Used honing oil runs across the floor of our machine's sheet steel tray to a sump at the left. It must not reach the guideways, which stand on the bed in an opening of that floor, or their motor. Design a low wall round them, in two equal halves from one part: 50 a year.

Datum: the tray's floor, the opening's left end and its lengthwise middle line.

- Opening: 1,340 mm long, 721 mm wide.
- Sump: its edge lies 155 mm left of the datum. The wall may stay open on that side.
- Motor: ends 1,494 mm to the right.
- Saddle: passes 57 mm above the floor. A ridge under it hangs down to 48 mm and reaches 362.5 mm from the middle.
- Cover gliders: run from 383 mm outward.

The tray is 2.5 mm DC01. The joint to it must be oil-tight.

Each half is an angle: a long wall beside the ways and half of the end wall behind the motor. Turned over, the same piece makes the other half, and the two meet on the middle line. It is cut by laser from 2.5 mm DC01, like the tray, bent once and welded tight to the floor.

- **Height:** 50 mm, which passes 7 mm under the saddle.
- **Line of the long wall:** its outer face lies 373.75 mm from the middle. That leaves 9.25 mm to the gliders outside and 8.75 mm to the saddle's ridge inside, and keeps the wall 10.75 mm clear of the opening's edge.
- **Length:** 1,750 mm. On the left it runs 20 mm out over the sump, so oil that follows the wall drops in before it can turn round the end. On the right it ends 81 mm behind the motor.

The left side needs no wall, because the sump takes the oil there.

The model, in build123d:

```python
"""Way rim. Two angles, welded tight to each other and to the tray's floor under the way covers, lead the used oil round the Z ways and their motor.

This is one of them. x = 0 lies 555 right of the opening's left end, y = 0 on its middle line, and z = 0 at half the wall's height, 25 above the tray's floor.
"""

from build123d import *

SHEET = 2.5
RIM_X = (-730, 1020)
RIM_Y = (330, 1075)
RIM_H = 50


def both(half, middle=0):
    return middle - half, middle + half


def anticlockwise(points):
    points = [tuple(p)[:2] for p in points]
    return points if sum(a[0] * b[1] - a[1] * b[0] for a, b in zip(points, points[1:] + points[:1])) > 0 else points[::-1]


def shifted(points, by):
    """A polyline moved to its right."""
    points = [Vector(p) for p in points]
    normals = [Vector(b.Y - a.Y, a.X - b.X).normalized() for a, b in zip(points, points[1:])]
    pairs = zip(normals[:1] + normals, normals + normals[-1:])
    return [tuple(p + (m + n) * (by / (1 + m.dot(n))))[:2] for p, (m, n) in zip(points, pairs)]


def fold(points, t, plane, span, radius=None, outside=None):
    """Folded sheet: points run along one face, the metal lies to their right, and each corner is a bend."""
    radius, far = radius or t, shifted(points, t)
    with BuildSketch(plane.offset(span[0])) as section:
        Polygon(*anticlockwise([*points, *far[::-1]]), align=None)
        for a, b, c, other in zip(points, points[1:], points[2:], far[1:]):
            turns_right = (b[0] - a[0]) * (c[1] - b[1]) < (b[1] - a[1]) * (c[0] - b[0])
            for corner, r in zip((other, b) if turns_right else (b, other), (radius, outside or radius + t)):
                fillet(section.vertices().sort_by_distance(corner)[0], r)
    extrude(section.sketch, span[1] - span[0], dir=plane.z_dir)


side = (RIM_Y[1] - RIM_Y[0] + SHEET) / 2
with BuildPart() as rim:
    fold([(RIM_X[0], side), (RIM_X[1], side), (RIM_X[1], 0)], SHEET, Plane.XY, both(RIM_H / 2))

result = rim.part
```
